- Supports the middle of a control surface's hinge pin on a drone, and alone keeps the surface in place along the pin.
- Datum: pin axis, at the middle of the surface. The pin is 3 mm in diameter.
- It is fixed to a 3 mm plywood web standing 10 to 13 mm ahead of the pin, which may be slotted. Ahead of the web, 7.6 mm are free above and below the pin's height.
- Bosses on the moving surface leave a gap 4.6 mm wide at the pin.
- The surface swings up to 28° either way from neutral, where it may already droop 4.5° from square to the web: 32.5° at most. Its nose, 7 mm inside radius, is notched 8 mm wide, with a fully round end 1.5 mm ahead of the pin.
- Load: 30 N across the pin in any direction, 81 N fore and aft if the servo stalls, 10 N along the pin.
- Outdoors, to 70 °C.
- 400 a year.

The gap of 4.6 mm fixes the arm at 4 mm wide, with 0.3 mm of play each side to locate the surface without rubbing. The arm is 8 mm high: at 32.5° its edge still clears the notched nose by about 0.6 mm.

It goes through the web from ahead and ends in a flange, 24 × 12 × 2 mm, glued to the web's front face. A pull to the rear therefore presses the flange onto the web. The flange's 6 mm above and below the pin fit the 7.6 mm available.

From pin to flange is 13.2 mm. Thirty newtons across give 0.40 N·m and 9 MPa; 10 N sideways give 6 MPa. The servo's 81 N puts 4 MPa in the 19 mm² beside the bore and, pushing forward, 0.3 MPa in the glue. Powder-printed PA12 carries that several times over, slides well on a pin and needs no mould. The bore is 3.2 mm.

CAD program (CadQuery, mm):

```python
"""Hinge bracket."""

import cadquery as cq

BOND = 0.1  # allowance for glue, taken twice between web and flange
PLY = 3  # thickness of the plywood web
WEDGE = 62
HINGE_HOLE = 3.2  # for a 3 mm pin
HINGE = 52
BRACKET, BRACKET_FLANGE = (4, 8), (24, 2, 12)  # width and height of the arm of a surface's middle hinge
BRACKET_REACH = WEDGE + PLY + 2 * BOND - HINGE  # from the hinge to the flange

flange = cq.Workplane("XY").box(*BRACKET_FLANGE).translate((0, -BRACKET_REACH - BRACKET_FLANGE[1] / 2, 0))

bracket = (
    cq.Workplane("YZ")
    .moveTo(0, BRACKET[1] / 2)
    .lineTo(-BRACKET_REACH, BRACKET[1] / 2)
    .lineTo(-BRACKET_REACH, -BRACKET[1] / 2)
    .lineTo(0, -BRACKET[1] / 2)
    .threePointArc((BRACKET[1] / 2, 0), (0, BRACKET[1] / 2))
    .close()
    .moveTo(0, 0)
    .circle(HINGE_HOLE / 2)
    .extrude(BRACKET[0] / 2, both=True)
    .union(flange)
)

result = bracket
```
